A 54 kg battery module is lifted by handles bolted to its thin steel top, and a stiffener is needed underneath to lead the left handle's pull to the left wall and to a second stiffener whose side stands 401 mm from that wall. From the wall's inner face, along the handle's centreline, the handle's two M5 nuts hang from the top at 97 and 208 mm, and two nuts for wall brackets at 82.5 mm, 12 mm forward of the line, and at 330.5 mm, 1 mm forward; all are 8.7 mm across, and the cell rows begin 14.7 mm below the top's underside. On stairs this handle may take the whole 530 N, the proof test doubles that with the 1.5 mm top helping, and 10,000 a year are wanted.

The handle pulls in the middle of a thin sheet, so the beam must bridge the 401 mm from the wall to the other stiffener. I use a channel with its back against the top and its legs down, folded from 2 mm S235 in a progressive die.

It is 13 mm high, which keeps 1.7 mm from the cell rows. With 265 N on each handle bolt the largest moment is 202 N x 193 mm = 39 N·m, at the second bolt. The channel has about 171 mm³ there, less the nut's hole, so it sees some 230 MPa against a yield of 235 with no help from the top. The 1,060 N proof load depends on that help and has to be tested.

At 52 mm wide, its flat also takes the nut 12 mm off the line. Four 9.5 mm holes clear the nuts by 0.4 mm all round. Laser welds around them pass the pull straight into the beam.

The model, in build123d:

```python
"""Top beam. Leads the left handle's pull to the left wall and to the second stiffener, the handle doubler.
Its back lies on z = 0 and the handle's centreline on y = 0; x = 0 is the middle of its length, 200.5 mm from the wall's inner face."""

from itertools import pairwise
from build123d import *

HEIGHT = 490
SHEET = 1.5  # case and side covers; also their inside bend radius
CLINCH_BODY = {3: (6.3, 1.5), 4: (7.9, 2), 5: (8.7, 2), 6: (11, 4)}  # across, high
CASE_X, CASE_W = 16, 466  # off centre, so that the left cable channel is the wide one
CASE_LEFT = CASE_X - CASE_W / 2
INNER_LEFT = CASE_LEFT + SHEET
CEILING = HEIGHT - SHEET
TOP_BEAM_W, DOUBLER_W, STIFFENER_H, STIFFENER_T = 52, 62, 13, 2  # channels under the handles
TOP_BEAM_L, NUT_ROOM = CASE_W - 2 * SHEET - DOUBLER_W, CLINCH_BODY[5][0] + 0.8
HANDLE_T = 2
HANDLE_BOLTS = 111
HANDLES = [Pos(-63, 48, HEIGHT), Pos(202, 23, HEIGHT) * Rot(0, 0, 90)]
BRACKET_T = 2
BRACKET_SCREWS = [(12, -35), (12, 35)]
BRACKETS = [Pos(-145, 71, HEIGHT), Pos(103, 12, HEIGHT)]
CUT = Mode.SUBTRACT


def rod(d, z0, z1, places=((0, 0),), mode=Mode.ADD):
    """Upright cylinders or bores, in the open part."""
    with Locations(*[(x, y, (z0 + z1) / 2) for x, y in places]):
        Cylinder(d / 2, abs(z1 - z0), mode=mode)


def around(centre, places):
    return [(centre[0] + x, centre[1] + y) for x, y in places]


def folded(points, t, r=None):
    """The section of a folded sheet: one face runs through the points, the metal lies on their left. r: the inside radius, or one for each bend."""
    radii = r if isinstance(r, tuple) else [r or t] * len(points)
    near = [Vector(*p) for p in points]
    ways = [(b - a).normalized() for a, b in pairwise(near)]
    lefts = [Vector(-w.Y, w.X) for w in ways]
    far = [p + (m + n) * (t / (1 + m.dot(n))) for p, m, n in zip(near, [lefts[0], *lefts], [*lefts, lefts[-1]])]
    with BuildSketch(mode=Mode.PRIVATE) as section:
        Polygon(*near, *far[::-1], align=None)
        for k, ((before, after), radius) in enumerate(zip(pairwise(ways), radii), 1):
            outer, inner = (near[k], far[k]) if before.cross(after).Z > 0 else (far[k], near[k])
            fillet(section.vertices().sort_by_distance(inner)[0], radius)
            fillet(section.vertices().sort_by_distance(outer)[0], radius + t)
    return section.sketch


def channel(width, high, t):
    """A channel section with its back on y = 0, by its sizes outside."""
    x = width / 2
    return folded([(-x, high), (-x, 0), (x, 0), (x, high)], t)


def on(frame, places, z=0, turn=Rot()):
    """A place for each point of a frame, at height z."""
    return [frame * Pos(x, y, z) * turn for x, y in places]


def each(frames, places):
    return [frame * place for frame in frames for place in places]


def seen_from(frame, places):
    return around((-frame.position.X, -frame.position.Y), places)


WORLD = Location()
HANDLE_BOLT_PLACES = each(HANDLES, [Pos(s * HANDLE_BOLTS / 2, 0, HANDLE_T) for s in (-1, 1)])
BRACKET_SCREW_PLACES = each(BRACKETS, on(WORLD, BRACKET_SCREWS, BRACKET_T))
TOP_NUTS = [(place.position.X, place.position.Y) for place in HANDLE_BOLT_PLACES + BRACKET_SCREW_PLACES]
TOP_BEAM = Pos(INNER_LEFT + TOP_BEAM_L / 2, HANDLES[0].position.Y, CEILING)

with BuildPart() as beam:
    with BuildSketch(Plane.YZ):
        add(channel(TOP_BEAM_W, STIFFENER_H, STIFFENER_T), rotation=180)
    extrude(amount=TOP_BEAM_L / 2, both=True)
    rod(NUT_ROOM, -STIFFENER_T, 0, seen_from(TOP_BEAM, TOP_NUTS), CUT)

result = beam.part
```
